Guide blocks for a subsea clamp's rods are bolted between two welded steel plates, whose gap is nominally 100 mm but varies with the welding. The blocks are 99 mm thick. This piece fills what is left on one side, so that the screws do not bend the plates inward. The block's face is 60 × 260 mm; from its centre, four M10 screws pass at -110, -38, 38 and 110 along its length. They clamp the joint hard, in sea water. Four go into each machine, 16 a year.

What varies is the gap, so thickness is the only thing to choose at assembly; the nominal piece is 1 mm. Sheet comes in the thicknesses needed, and a laser cuts the same outline from any of them.

Loose washers under the screws would also fill the gap. But four of them have to be held in place inside a narrow slot, and they leave the block standing on four spots. One plate of the block's full size, 60 × 260 mm, goes in with the block and supports its whole face.

The holes are 11 mm, for M10 with room to line up. The corners are rounded to 3 mm, so they do not cut the hand that slides it in. Plain steel would rust in sea water and let the joint go slack. Stainless 316 does not rust away like that, but between clamped faces it can pit. The aluminium anodes on the machine's frame prevent this, as long as the shim has metal contact with them through block and screws. The plates are painted, so check with a meter from shim to anode once the screws are tight; if there is no contact, scrape the paint from under a screw head.

The model, in CadQuery:

```python
"""Guide shim. Chosen to fill the welded gap beside its guide block"""

import cadquery as cq

CLEAR = {3: 3.4, 4: 4.5, 5: 5.5, 6: 6.6, 8: 9, 10: 11, 12: 13.5, 16: 17.5, 20: 21}
GUIDE_BLOCK = (60, 260)
GUIDE_SCREWS = (-110, -38, 38, 110)
SHIM_T = 1

shim = (
    cq.Workplane("XY")
    .box(*GUIDE_BLOCK, SHIM_T, centered=(True, True, False))
    .edges("|Z")
    .fillet(3)
    .faces(">Z")
    .workplane(origin=(0, 0, SHIM_T))
    .pushPoints([(0, y) for y in GUIDE_SCREWS])
    .hole(CLEAR[10])
)

result = shim
```
